This bracket joins a foot plate to the drive that turns a patient's foot in and out. The drive plugs in on the left or on the right, depending on the leg. Positions are from the ankle's centre.

- A steel sleeve, 19.05 mm wide, stands upright from 143.5 to 168 mm below the ankle, and carries the foot plate. It reaches 9.5 mm heelward and 15.9 mm toeward, and is welded in.
- Two drive stubs with 18 mm spigots are welded in, one each side. Their shoulders are centred 136 mm down, 63 mm out and 75 mm heelward, and their axes point at the ankle's centre.
- Load: 129 N down on the ball of the foot, 140 mm toeward, all through one stub.
- Staff need to see how far the foot is turned.
- It is wiped with disinfectant daily; 300 a year.

The sleeve and the arms can share one plane; only the stubs sit 19 mm higher, and tilted. So the bracket is a flat plate of S355MC, the cold-forming grade, with two bends, laser cut and later nickel plated.

Its middle has a notch, open toward the toes, that takes the sleeve on three sides for welding. From there an arm 28 mm wide runs outward and heelward on each side. Its end bends up by 36°, which squares it to the stub's axis, and has an 18 mm hole for the spigot. The spigot has only 0.05 mm of play, so the hole is cut undersize and reamed after bending.

The load lies √(215² + 63²) = 224 mm from a stub, so the arm sees up to 129 N × 224 mm = 29 N m. At 7.94 mm thick its section modulus is 28 × 7.94² / 6 = 294 mm³, and the stress about 100 MPa. That leaves S355 a good reserve for a patient who pushes back.

The inside bend radius is 10 mm, more than the plate's thickness, which is enough for S355MC; plain S355 wants about twice its thickness, and could crack. Beyond each stub the arm narrows to a pointer with a small notch, to read the foot's angle by. It passes 3.5 mm above the drive's cover, and over a plain cover it would show no angle. So the cover's designer is asked for a scale in degrees round the stub's axis, from 24 to 34 mm out: just outside the pointer's 23 mm reach, and clear of the cover's screws. It has a zero for each side, where that side's pointer stands when the foot is straight; on the cover the two are 68° apart. The foot turns 40° each way, so the two scales overlap by 12° and take a row each. A clear label printed on its back keeps the disinfectant off the figures.

The model, in build123d:

```python
"""Foot bracket. Origin in the plate's underside, 155.5 mm straight below the ankle's centre; x across, y to the toes, z up."""

import math
from build123d import *

HEAVY = 6.35
PIVOT_X, PIVOT_Z = 423, 51
STRUT_L = 280
STRUT_ANGLE = 31
RAIL_SLOPE = 27.5
HINGE_X = 112
HINGE_DROP = 101
STIRRUP_SWING = 61  # the stirrup holds the drive, so far round the ankle from straight heelward toward the sole
STIRRUP_DEPTH = 231
STIRRUP_FLAT = 44
FACET_ANGLE = 22
FACET_SEAT = STIRRUP_DEPTH * math.sin(math.radians(FACET_ANGLE)) - STIRRUP_FLAT * math.cos(math.radians(FACET_ANGLE))  # so far up its seat, the drive's axis runs through the ankle's centre
SEAT_Z = 29.5
SHAFT_TOP = 24
YOKE_X, YOKE_W, YOKE_T, YOKE_BRAKE_R, POINTER_L, POINTER_R = -155.5, 28, 7.94, 10, 17, 15
STUB_GAP = 3
STUB_SPIGOT = 18
SLEEVE_W = 19.05
SIDES = (-1, 1)
STRUTS = Pos(PIVOT_X, 0, PIVOT_Z) * Rot(0, STRUT_ANGLE, 0)
HINGE = Pos((STRUTS * Pos(-STRUT_L, 0, 0)).position)
CRADLE = HINGE * Rot(0, -RAIL_SLOPE, 0) * Pos(-HINGE_X, 0, HINGE_DROP)
STIRRUP = CRADLE * Rot(0, STIRRUP_SWING, 0)
SEATS = {s: STIRRUP * Pos(0, s * STIRRUP_FLAT, -STIRRUP_DEPTH) * Rot(s * FACET_ANGLE, 0, 0) * Pos(0, s * FACET_SEAT, HEAVY) for s in SIDES}
STUBS = {s: CRADLE.inverse() * SEATS[s] * Pos(0, 0, SEAT_Z + SHAFT_TOP + STUB_GAP) for s in SIDES}  # in the foot's frame: from the ankle's centre, x up the shin, z to the toes
ACROSS = Plane.YZ.location  # x across, y to the toes, z up the shin


def course(stations):
    """The straight legs of a line that runs round circles (x, y, r); r > 0 turns left, 0 is an end."""
    legs = []
    for (ax, ay, ar), (bx, by, br) in zip(stations, stations[1:]):
        heading = math.atan2(by - ay, bx - ax) - math.asin((br - ar) / math.hypot(bx - ax, by - ay))
        way, left = Vector(math.cos(heading), math.sin(heading)), Vector(-math.sin(heading), math.cos(heading))
        legs.append((Vector(ax, ay) - left * ar, Vector(bx, by) - left * br, way, left))
    return legs


def rounded(corners, closed=False):
    """Circles for course() that round the corners (x, y, r) of a polyline."""
    ring = [corners[-1], *corners, corners[0]] if closed else corners
    out = []
    for a, b, c in zip(ring, ring[1:], ring[2:]):
        back, on = (Vector(*a[:2]) - Vector(*b[:2])).normalized(), (Vector(*c[:2]) - Vector(*b[:2])).normalized()
        centre = Vector(*b[:2]) + (back + on).normalized() * (b[2] / math.sin(math.radians(back.get_angle(on)) / 2))
        out.append((centre.X, centre.Y, math.copysign(b[2], on.cross(back).Z)))
    return out if closed else [(*corners[0][:2], 0), *out, (*corners[-1][:2], 0)]


def mirrored(half):
    """A course that is symmetric about x = 0, from its first half."""
    return [*half, *[(-x, y, r) for x, y, r in reversed(half) if x]]


def edges_of(legs, closed=False):
    lines = [Edge.make_line(a, b) for a, b, _, _ in legs]
    pairs = zip(legs, [*legs[1:], legs[0]] if closed else legs[1:])
    return lines + [Edge.make_tangent_arc(p[1], p[2], q[0]) for p, q in pairs if (p[1] - q[0]).length > 1e-6]


def upward(face):
    return face if face.normal_at().Z > 0 else -face


def hull(circles, inset=0):
    """The face inside a closed course, anticlockwise."""
    return upward(Face(Wire(edges_of(course([(x, y, r - inset) for x, y, r in [*circles, circles[0]]]), closed=True))))


def outline(corners, inset=0):
    """An anticlockwise polygon whose corners (x, y, r) are rounded."""
    return hull(rounded(corners, closed=True), inset)


Z = Vector(0, 0, 1)
YOKE = Pos(YOKE_X, 0, 0) * ACROSS  # in the foot's frame
STUB_PLANE = Plane(YOKE.inverse() * STUBS[1])
YOKE_BEND = math.degrees(math.acos(STUB_PLANE.z_dir.Z))
YOKE_WAY = Vector(-STUB_PLANE.z_dir.X, -STUB_PLANE.z_dir.Y).normalized()  # along the arm
YOKE_SETBACK = (YOKE_BRAKE_R + YOKE_T) * math.tan(math.radians(YOKE_BEND / 2))
POINTER_ROOT = STUB_PLANE.origin.Z / math.sin(math.radians(YOKE_BEND)) - YOKE_SETBACK  # from the bend to the stub
YOKE_ELBOW = Vector(STUB_PLANE.origin.X, STUB_PLANE.origin.Y) - YOKE_WAY * (STUB_PLANE.origin.Z / math.tan(math.radians(YOKE_BEND)) + YOKE_SETBACK)


def yoke_fork():
    """The flat middle of the foot bracket, with the notch for the sleeve."""
    side = Z.cross(YOKE_WAY) * (YOKE_W / 2)
    outer, inner, neck, notch = YOKE_ELBOW + side, YOKE_ELBOW - side, SLEEVE_W / 2 + 5, SLEEVE_W / 2 + 0.1
    back = lambda p, x: p - YOKE_WAY * ((p.X - x) / YOKE_WAY.X)
    prong = back(outer, neck).Y
    half = [(0, back(inner, 0).Y, 12), (inner.X, inner.Y, 0), (outer.X, outer.Y, 0), (neck, prong, 3), (notch, prong, 0), (notch, -SLEEVE_W / 2, 0)]
    return outline(mirrored(half))


def yoke_pointer():
    """Origin on the stub, x away from the bend."""
    half = YOKE_W / 2
    with BuildSketch() as face:
        add(hull([(-POINTER_ROOT, -half, 0), (0, 0, POINTER_R), (POINTER_L, 0, 6), (0, 0, POINTER_R), (-POINTER_ROOT, half, 0)]))
        Circle(STUB_SPIGOT / 2, mode=Mode.SUBTRACT)
        with Locations((POINTER_L + 6, 0)):  # index mark
            Rectangle(1.2, 1.2, rotation=45, mode=Mode.SUBTRACT)
    return face.sketch


elbow = Plane(YOKE_ELBOW, x_dir=Z.cross(YOKE_WAY), z_dir=YOKE_WAY)
axis = Axis(YOKE_ELBOW + Z * (YOKE_BRAKE_R + YOKE_T), -elbow.x_dir)
with BuildPart() as arm:
    with BuildSketch(elbow):
        Rectangle(YOKE_W, YOKE_T, align=(Align.CENTER, Align.MIN))
    revolve(axis=axis, revolution_arc=YOKE_BEND)
    extrude(Plane(STUB_PLANE.origin, x_dir=YOKE_WAY.rotate(axis, YOKE_BEND) - Vector().rotate(axis, YOKE_BEND), z_dir=STUB_PLANE.z_dir) * yoke_pointer(), YOKE_T)
with BuildPart() as part:
    extrude(yoke_fork(), YOKE_T)
    add([arm.part, arm.part.mirror(Plane.YZ)])

result = part.part
```
